The last gear in the drive of a toy car's wheel; it turns the axle.

- Datum: the inner face of the gearbox lid. Distances run into the box, with the axle in the middle of its end float.
- Axle: steel. A shoulder 5 across stands at 0.15. From there to 3.05 the axle is 4.4 across, with a knurl that rises to 4.65; beyond that it is 4 across. A groove from 3.4 to 4.1 takes an E-clip 7 across.
- Driving pinion: acetal, 10 teeth, module 0.5, 20°, profile shift +0.35, centre 10.53 away, from 0.2 to 4.8. Ratio 3.2:1.
- That pinion's own large wheel begins at 4.8.
- A boss on the lid, 3.6 across, stands 10.6 from the axle.
- The gear also sets the axle's end float against the lid: 0.15.
- 400 rpm; 0.06 N·m at most. 400,000 a year.

The gear has to drive the axle and also locate it endways. I mould it in PA6: it is tough enough to be pressed over a knurl without splitting, and it runs well against acetal.

The ratio gives 32 teeth, with a shift of −0.35 to suit the pinion. The tip radius is 8.3 mm, which clears the lid's boss. The teeth are 3 mm wide, and at full torque they carry 0.06 / 0.008 = 7.5 N. The shift and the backlash thin them to 0.75 mm at the root, so the form factor is only about 0.19, and the stress there is 7.5 / (3 × 0.5 × 0.19) = 26 MPa. Moist PA6 yields at about 45 MPa, so they hold.

The bore is 4.32 mm, so the knurl bites as the gear is pressed up to the shoulder. A raised ring round the bore, 7.6 mm across, ends level with the shoulder and runs against the lid after 0.15 mm of float. The other face ends at the groove, where the clip backs it. A groove 1.2 mm deep in that face thins the web, so the gear cools evenly.

CAD program (build123d, mm):

```python
"""Output gear. z runs along the axle toward the lid, whose inner face is at z = 53.4 (CASE_TOP)."""

import math
from build123d import *

DRAFT = 1
PRESS = 0.08
CASE_TOP = 53.4
MODULE = 0.5
PRESSURE_ANGLE = 20
BACKLASH = 0.12
STAGES = ((9, 28), (10, 28), (10, 32))  # pinion and wheel
SHIFT = 0.35  # of the pinions; the wheels take as much off
GEAR_Z = ((43.5, 45.6), (46.2, 48.6), (50, 53))  # the wheel of each stage; with all end float taken up they pass each other by 0.3 or more
JOURNAL_D, KNURL_D, AXLE_FLOAT = 5, 4.4, 0.15  # the knurl rises to 4.65 and passes the lid's bore; the float is each way
AXLE_SHOULDER = CASE_TOP - AXLE_FLOAT  # the output gear is pressed up to it


def sin(angle):
    return math.sin(math.radians(angle))


def cos(angle):
    return math.cos(math.radians(angle))


def tan(angle):
    return math.tan(math.radians(angle))


def polar(r, angle, *z):
    return (r * cos(angle), r * sin(angle), *z)


def flat(points):
    return Face(Wire.make_polygon(points))


def turned(*profile):
    """A solid of revolution about z, from (radius, z) corners."""
    return Solid.revolve(flat([(r, 0, z) for r, z in profile]), 360, Axis.Z)


def peg(d, root, tip, draft=DRAFT):
    """A round boss or core pin along z, d across at its root and drafted toward its tip."""
    return turned((0, root), (d / 2, root), (d / 2 - abs(tip - root) * tan(draft), tip), (0, tip))


def bore(d, low, high, lead=0.2):
    """A plain hole along z with a lead-in at its upper end."""
    return turned((0, low), (d / 2, low), (d / 2, high - lead), (d / 2 + lead, high), (0, high))


def gear_outline(teeth, shift, z):
    """Involute teeth at height z, one of them on +x."""
    pitch = MODULE * teeth / 2
    base, root, tip = pitch * cos(PRESSURE_ANGLE), pitch + MODULE * (shift - 1.25), pitch + MODULE * (shift + (0.9 if shift > 0 else 1))
    involute = lambda r: math.tan(a := math.acos(min(base / r, 1))) - a
    half = lambda r: math.degrees((MODULE * (math.pi / 2 + 2 * shift * tan(PRESSURE_ANGLE)) - BACKLASH / 2) / (2 * pitch) + involute(pitch) - involute(r))
    start, edges = max(base, root), []
    for k in range(teeth):
        at, step = 360 * k / teeth, 360 / teeth
        spot = lambda r, side, tooth=0: polar(r, at + tooth * step + side * half(r), z)
        edges += [Edge.make_three_point_arc(spot(start, side), spot((start + tip) / 2, side), spot(tip, side)) for side in (-1, 1)]
        edges += [Edge.make_line(spot(tip, -1), spot(tip, 1)), Edge.make_line(spot(root, 1), spot(root, -1, 1))]
        if root < base:
            edges += [Edge.make_line(spot(root, side), spot(base, side)) for side in (-1, 1)]
    return Face(Wire(edges))


low, high = GEAR_Z[2]
with BuildPart() as gear:
    extrude(gear_outline(STAGES[2][1], -SHIFT, low), amount=high - low, dir=(0, 0, 1))
    add(turned((4, low - 1), (5.8, low - 1), (5.7, low + 1.2), (4.1, low + 1.2)), mode=Mode.SUBTRACT)  # web
    add(peg(JOURNAL_D + 2.6, high, AXLE_SHOULDER))  # thrust face
    add(bore(KNURL_D - PRESS, low, AXLE_SHOULDER, 0.1), mode=Mode.SUBTRACT)

result = gear.part
```
